A camera head turns on a hollow vertical spindle, and this gear turns the spindle at half its motor's speed.

Heights are from the underside of the housing. The spindle is 20 mm across and starts at 1 mm. A stainless steel pinion with 18 teeth of module 1 stands 27 mm away, with its teeth from 1 to 9 mm. The gear's room is 42 mm across and 18 mm high. Above it, a 28 mm hole leads to a ball bearing, whose inner ring is 23.8 mm across and has its lower face at 20 mm. That ring needs an axial stop from below. A key can come in from the side through an 8 mm hole at 12 mm.

Torque on the spindle is 2.5 N m, with 5 at peak. The head moves slowly and often reverses. It gets grease once, at assembly. 60 a year.

Half speed from 18 teeth means 36, and module 1 then gives the 27 mm centre distance. The gear is 38 mm over its teeth, which leaves 2 mm all round.

Against a stainless pinion with little grease I choose phosphor bronze, which doesn't gall. The teeth are 8 mm wide, like the pinion's. At 5 N m the tooth force is 5 / 0.018 = 278 N, and the root stress about 278 / (8 × 1 × 0.37) = 94 MPa. The teeth are thinned slightly for backlash.

Above them a 32 mm hub takes an M4 set screw at 11 mm, level with the key hole once the gear sits at 1 mm. The hub ends 1 mm below the roof. A 23 mm collar goes on through the hole to the bearing and touches its inner ring only, so the gear is also the stop.

The blank is turned, hobbed and tapped. At peak the set screw must hold 500 N at the bore, which is to be tested.

The model, in CadQuery:

```python
"""Pan gear."""

import math
import cadquery as cq

PAN_MODULE = 1
PAN_GEAR_TEETH = 36
PAN_BACKLASH = 0.06
PAN_FACE = 8


def polar(r, angle):
    return r * math.cos(math.radians(angle)), r * math.sin(math.radians(angle))


def gear_outline(teeth):
    """Involute teeth of 20 degrees, with one tooth on +x."""
    pitch_r = PAN_MODULE * teeth / 2
    base, root, tip = pitch_r * math.cos(math.radians(20)), pitch_r - 1.25 * PAN_MODULE, pitch_r + PAN_MODULE

    def half(r):
        roll = [math.acos(min(base / v, 1)) for v in (pitch_r, r)]
        return math.degrees((math.pi * PAN_MODULE / 2 - PAN_BACKLASH) / (2 * pitch_r) + math.tan(roll[0]) - roll[0] - math.tan(roll[1]) + roll[1])

    radii = [root + (tip - root) * k / 5 for k in range(6)]
    outline = cq.Workplane("XY").moveTo(*polar(root, -half(root)))
    for at in (360 * k / teeth for k in range(teeth)):
        outline = (
            outline
            .spline([polar(r, at - half(r)) for r in radii[1:]], includeCurrent=True)
            .threePointArc(polar(tip, at), polar(tip, at + half(tip)))
            .spline([polar(r, at + half(r)) for r in radii[-2::-1]], includeCurrent=True)
            .threePointArc(polar(root, at + 180 / teeth), polar(root, at + 360 / teeth - half(root)))
        )
    return outline.close()


PAN_SET_Z = 12

# Toothed rim, hub and collar
gear = gear_outline(PAN_GEAR_TEETH).extrude(PAN_FACE)
gear = gear.faces(">Z").workplane().circle(16).extrude(16 - PAN_FACE)
gear = gear.faces(">Z").edges().chamfer(0.5)
gear = gear.faces(">Z").workplane().circle(11.5).extrude(3)

# Bore, chamfered at the toothed end
gear = gear.faces(">Z").workplane().hole(20)
gear = gear.faces("<Z").edges("%CIRCLE").edges(cq.selectors.RadiusNthSelector(0)).chamfer(0.5)

# M4 set screw hole through the -y wall of the hub
set_screw = cq.Workplane("XZ", origin=(0, 0, PAN_SET_Z - 1)).circle(4 / 2).extrude(19)

result = gear.cut(set_screw)
```
